Inside a small flameproof servo motor, the rear end shield supports the shaft and carries the brake and the angle sensor. Datum: its front face, toward the stator; depths go rearward.

- It fits a 57 mm bore in an aluminium case, and must not turn or shift in it.
- The rear bearing is 12 x 28 x 8 mm, flush with the front face. Its outer ring must slide, pressed forward by a wave washer that needs 2 mm.
- The brake, 48 mm across, bolts to the rear face, 12 mm back, with four M3 on a 40 mm circle at 45°. It holds 2.4 N m and must be centred.
- In motors without a brake, the sensor board uses two M3 on the same circle, at 90° and 270°. Where there is a brake, the board is screwed to that.
- A flat ribbon of cores passes at 0°, in line with a groove 8 mm wide in the case.
- The motor's screwed cap, 53 mm inside, ends 0.3 mm behind the rear face.
- Needed: 160 a year.

Bearing seat, brake centring and outside diameter must share one axis. The seat and the brake's rim face opposite ways, so I turn the outside and the seat in one setting, then turn the part round and cut the rim with the finished outside held in soft jaws bored true. The stock is 6061 bar. That is the case's own metal, so the press fit doesn't slacken as the motor warms.

The outside is 57.06 mm, 0.06 mm over the bore, and the part is pressed in. That holds the brake's torque and the sensor's angle without screws through the flameproof case.

The bearing's seat is 28.02 mm, a slide fit, and 10 mm deep: 8 for the bearing and 2 for the washer. A 2 mm wall with a 21 mm hole closes it behind. Pressed into the case's 4.5 mm wall, the part is squeezed at about 8.5 MPa, which closes the seat by 0.009 mm. About 0.01 mm of play is left, so the ring still slides, but the seat must be bored no smaller than 28.02 mm. On the rear face a rim 1.5 mm high, 48 mm inside, centres the brake. It is 52.4 mm outside, to clear the cap by 0.3 mm all round.

The brake's four screws see 2.4 / 0.02 / 4 = 30 N each. All six M3 threads go right through. A notch 10 mm wide lets the ribbon by, and also cuts the rim there.

CAD program (FreeCAD, mm):

```python
"""Motor shield."""

import math
import FreeCAD as App
import Part
from FreeCAD import Vector

EDGE = 0.5  # lead-in on bores and turned pieces
SLIP = 0.02
SHIELD_D = 57
SHIELD_T = 12
BRAKE_D = 48
ENCODER_PCD = 40
WAVE_ROOM = 2


def sin(degrees):
    return math.sin(math.radians(degrees))


def cos(degrees):
    return math.cos(math.radians(degrees))


def bolt_circle(pcd, count, first=0):
    return [(pcd / 2 * cos(first + 360 * k / count), pcd / 2 * sin(first + 360 * k / count)) for k in range(count)]


def block(x0, x1, y0, y1, z0, z1):
    return Part.makeBox(x1 - x0, y1 - y0, z1 - z0, Vector(x0, y0, z0))


def toward(start, end, distance):
    return start + (end - start).normalize() * distance


def tapped(at, size, length):
    """length: the wall's thickness; the hole goes through it at the thread's diameter."""
    return Part.makeCylinder(size / 2, length + 2, at - Vector(0, 0, 1))


def steps(start, *rest):
    """(diameter, z) points of a stepped shaft or bore: its first z, then each diameter with the z at which it ends."""
    points = []
    for d, end in rest:
        points += [(d, start), (d, end)]
        start = end
    return points


def half_section(outer, inner, edge=EDGE):
    """(radius, z) corners of a turned piece, counter-clockwise, with a lead-in on each outside corner."""
    ring = [Vector(d / 2, z, 0) for d, z in [*outer, *inner[::-1]]]
    points = []
    for before, corner, after in zip(ring[-1:] + ring, ring, ring[1:] + ring[:1]):
        come, go = corner - before, after - corner
        size = min(edge, come.Length / 2.5, go.Length / 2.5)
        if come.cross(go).z > 0 and size >= 0.2:
            points += [toward(corner, before, size), toward(corner, after, size)]
        else:
            points.append(corner)
    return [(p.x, p.y) for p in points]


def turned(outer, inner, edge=EDGE):
    points = [Vector(r, 0, z) for r, z in half_section(outer, inner, edge)]
    section = Part.Face(Part.makePolygon(points + points[:1]))
    return section.revolve(Vector(0, 0, 0), Vector(0, 0, 1), 360)


ENCODER_SCREWS, BRAKE_SCREWS = bolt_circle(ENCODER_PCD, 2, 90), bolt_circle(ENCODER_PCD, 4, 45)
SHIELD_RIM, NOTCH_X, NOTCH_W = -SHIELD_T - 1.5, 23, 10
SHIELD = (steps(SHIELD_RIM, (52.4, -SHIELD_T), (SHIELD_D + 0.06, 0)), steps(SHIELD_RIM, (BRAKE_D, -SHIELD_T), (21, -8 - WAVE_ROOM), (28 + SLIP, 0)))
SHIELD_HOLES = [tapped(Vector(x, y, -SHIELD_T), 3, SHIELD_T) for x, y in ENCODER_SCREWS + BRAKE_SCREWS]

shield = turned(*SHIELD)
shield = shield.cut(block(NOTCH_X, SHIELD_D, -NOTCH_W / 2, NOTCH_W / 2, SHIELD_RIM - 1, 1))  # lets the cores through, in line with the case's groove
for hole in SHIELD_HOLES:
    shield = shield.cut(hole)

result = shield
Part.show(result)
```
